The rear end of a gripper's air cylinder needs closing. Datum: the front face of the retaining ring that holds this piece in, z positive into the cylinder.
- Bore: 17 mm, open to the rear at z −2.5. At z 2.75 a ridge begins that slopes in at 30° to the axis, down to 16.5 mm; it is there to stop the piece while the ring is fitted.
- Retaining ring: DIN 472, 17 × 1, in a groove 1.1 mm wide. The piece must be able to move about 0.2 mm forward to give the ring room.
- Piston at its rearmost: a 9 mm pad at z 3.6, and a bolt head 6 mm across that reaches back to z 2.9.
- Sealed by an O-ring 15 × 1 against 0.7 MPa.
- Fitters take it out for seal changes. 3,000 a year.

It is a round piece, turned from 6061-T6 bar, parted off, held again for the thread in its rear face, and hard anodised. It sits 2.5 mm inside the bore's mouth, where a plain rear face gives nothing to pull it by. With the ring out, a little air in the cylinder moves it only about 2 mm, until the O-ring springs out into the ring's groove and lets the air by; more air can shoot it out at the fitter. So it has an M2 thread in the middle of its rear face, 1.2 mm deep in a flat-bottomed hole 1.6 mm deep, which leaves 0.55 mm of metal under the pocket. A screw turned in by hand draws it out, with the air off. The thread is milled, 0.05 mm large for the hard coat; a tap's lead of two threads, 0.8 mm, would take half the hole.

The diameter is 16.92 mm, a free fit in 17. The thickness is 2.95 mm and the front edge is a 30° cone down to 16.5 mm. The cone leads the cap in and lands on the ridge 0.23 mm forward of its working place, which frees the ring's groove. Air then pushes it back on the ring with 0.7 × 227 = 159 N.

The O-ring groove has a 15.4 mm floor and is 1.3 mm wide, so the 1 mm cord is squeezed to 0.8 mm.

A pocket 8 mm across and 0.8 mm deep clears the bolt head by 0.75 mm, or 0.5 mm with the cap forward. It leaves 2.15 mm of metal; taken as a disc of that thickness, held at its rim, the stress is 1.25 × 0.7 × 8.5² / 2.15² = 14 MPa. That is in the middle, where the hole for the M2 thread about doubles it, to 28 MPa; 6061-T6 yields at about 240 MPa.

The part in CadQuery (millimetres):

```python
"""Cap. Closes the cylinder; its cone leads it in and stops on the seat, its pocket clears the bolt's head, a screw in its thread draws it out"""

from math import radians, tan
import cadquery as cq

EDGE = 0.2
REGISTER_D = 17
SEAT_ANGLE = 30
SEAT_D = 16.5
CORD_GROOVE_W = 1.3
CAP_D = REGISTER_D - 0.08
CAP_T = 2.95
CAP_GROOVE_D = 15.4
CAP_GROOVE_Z = 0.95
CAP_POCKET_D, CAP_POCKET_DEPTH = 8, 0.8
M2, M2_DRILL = 2, 1.6
CAP_THREAD, CAP_DRILL, CAP_SINK = 1.2, 1.6, 2.2  # depths of the thread and its flat-bottomed hole, from the rear face; countersink


def cone_length(large, small, angle):
    """Between two diameters, at an angle to the axis."""
    return (large - small) / 2 / tan(radians(angle))


r, groove_end = CAP_D / 2, CAP_GROOVE_Z + CORD_GROOVE_W
cap = (
    cq.Workplane("XZ")
    .polyline([
        (0, CAP_DRILL), (M2_DRILL / 2, CAP_DRILL), (M2_DRILL / 2, CAP_THREAD), (M2 / 2, CAP_THREAD), (M2 / 2, (CAP_SINK - M2) / 2), (CAP_SINK / 2, 0),
        (r - EDGE, 0), (r, EDGE), (r, CAP_GROOVE_Z), (CAP_GROOVE_D / 2, CAP_GROOVE_Z), (CAP_GROOVE_D / 2, groove_end),
        (r, groove_end), (r, CAP_T - cone_length(CAP_D, SEAT_D, SEAT_ANGLE)), (SEAT_D / 2, CAP_T), (0, CAP_T),
    ])
    .close()
    .revolve(360, (0, 0, 0), (0, 1, 0))
    .faces(">Z").workplane(origin=(0, 0, CAP_T))
    .hole(CAP_POCKET_D, CAP_POCKET_DEPTH)
)

result = cap
```
